- A tie-off point on the rear lid of a cave rover, for a light line of 4 mm that pulls up to 50 N.
- It stands on a flat face. Datum: the middle of its foot, z = 0 on the lid.
- The lid has two M3 threads at y = ±4, on an island 8 wide and 16 long, under a thin skin.
- The rover can land upside down, so it should stand no more than 15 high.
- Grit, rain and sun.
- Quantity: three a year.

A light line is quickest to make fast without a knot, so I choose a two-horned cleat over a ring. Printed in PA12, three a year need no tool.

It is 30 long, 8 wide and 10 high, with round ends. The middle post is 16 long and stands exactly over the lid's island, so the screws clamp it against thick metal and not the skin. Both 3.4 mm screw holes pass through the post with 2.3 mm of wall at the sides.

Each horn reaches out 7 mm, 6 mm above the lid, which lets the 4 mm line slip under. The horns are 4 mm thick. With 50 N at the very tip, 350 N mm on 21 mm³ gives 16 MPa, well under what PA12 bears. A 2 mm radius under each horn eases the corner.

CAD program (CadQuery, mm):

```python
"""Cleat."""

import cadquery as cq

CLEAR = {2: 2.4, 2.5: 2.9, 3: 3.4, 4: 4.5, 5: 5.5, 6: 6.6, 8: 9}
CLEAT = (30, 8, 10)
CLEAT_SCREW = 4
SIDES = (1, -1)

length, width, height = CLEAT
undercuts = (
    cq.Workplane("XY")
    .rarray(1, length + 2, 1, 2)
    .box(2 * width, length - 4 * CLEAT_SCREW + 2, height + 2)
    .edges("|X")
    .fillet(2)
)
cleat = (
    cq.Workplane("XY")
    .slot2D(length, width, 90)
    .extrude(height)
    .cut(undercuts)
    .faces(">Z")
    .workplane(origin=(0, 0, height))
    .pushPoints([(0, s * CLEAT_SCREW) for s in SIDES])
    .hole(CLEAR[3])
)

result = cleat
```
